- Sets the tension of four finger lines in an artificial hand. A screw pulls it backward and the lines pull it forward with 96 N in all.
- Datum: the seat under the screw's head, forward toward the fingers.
- It slides in a lane 9.5 mm wide and 6.8 mm high. The lane runs from 3 to 41 mm, and its ends stop the slider after 4 mm each way.
- The screw is a socket head M3 × 20 on the lane's centre line, turned from behind. It must not work loose, so it runs in a locking nut, 5.5 mm across flats and 4 mm high.
- The lines hang on a flat balance beam, 24.2 × 9.6 × 2.6 mm, with a 3.3 mm hole in its middle. It turns on a 3 × 6 mm steel dowel at 31.4 mm in mid travel. The slider must stop it at 20° each way.
- Sweat; 5 a year.

The lane and its travel lead to a bar of 9 × 6.3 × 30 mm. Near the rear a slot through its height traps the lock nut, so no thread is cut in plastic. The lines press the 2.2 mm wall behind the nut against it: 96 / (2 × 2.2 × 6.3) ≈ 3.5 MPa in shear. A 3.4 mm bore, 17.8 mm deep, leaves room for the screw's end with the slider fully back.

The front is a clevis with a 3.1 mm gap for the beam. The dowel presses into a 2.97 mm hole 24.4 mm from the rear face. Of its 6 mm, 2.9 mm lie in the two 1.6 mm cheeks, where it bears with 96 / (3 × 2.9) = 11 MPa.

The clevis floor is shaped like a roof with two faces at 20°. The beam's flat back lands on one or the other, so the stop needs no extra piece.

PETG is printed solid with the bar on its side. The layers run along the pull, and the gap stands upright and needs no support.

The model, in CadQuery:

```python
"""Finger slider."""

import math
import cadquery as cq

STOP_GAP = 0.05
M3_CLEAR = 3.4
NUT_AF = 5.5
LOCK_NUT_H = 4
NUT_PLAY = 0.2
SLIDER_W = 9
SLIDER_H = 6.3
SLIDER_L = 30
SLIDER_NUT = 2.2
SLIDER_BORE = 17.5
SLIDER_PIVOT = 24.4
TREE_W = 9.6
TREE_T = 2.6
TREE_SWING = 20
DOWEL_HOLE = 2.97


def tension_slide(length):
    """A bar along Y from its rear face, with a trapped lock nut and room for the adjuster."""
    bore = cq.Workplane("XZ").circle(M3_CLEAR / 2).extrude(-(SLIDER_BORE + 0.3))
    nut = (
        cq.Workplane("XY", origin=(0, SLIDER_NUT, 0))
        .box(NUT_AF + NUT_PLAY, LOCK_NUT_H + NUT_PLAY, 10, centered=(True, False, True))
    )
    return (
        cq.Workplane("XY")
        .box(SLIDER_W, length, SLIDER_H, centered=(True, False, True))
        .edges("|Y")
        .chamfer(0.4)
        .cut(bore)
        .cut(nut)
    )


# The clevis' floor is a roof whose two faces stop the whippletree
ridge = SLIDER_PIVOT - (TREE_W / 2 + STOP_GAP) / math.cos(math.radians(TREE_SWING))
fall = SLIDER_W * math.tan(math.radians(TREE_SWING))
clevis = (
    cq.Workplane("XY")
    .workplane(offset=-TREE_T / 2 - 0.25)
    .polyline([
        (0, ridge),
        (SLIDER_W, ridge - fall),
        (SLIDER_W, SLIDER_L + 1),
        (-SLIDER_W, SLIDER_L + 1),
        (-SLIDER_W, ridge - fall),
    ])
    .close()
    .extrude(TREE_T + 0.5)
)
dowel = (
    cq.Workplane("XY")
    .center(0, SLIDER_PIVOT)
    .circle(DOWEL_HOLE / 2)
    .extrude(5, both=True)
)

result = tension_slide(SLIDER_L).cut(clevis).cut(dowel)
```
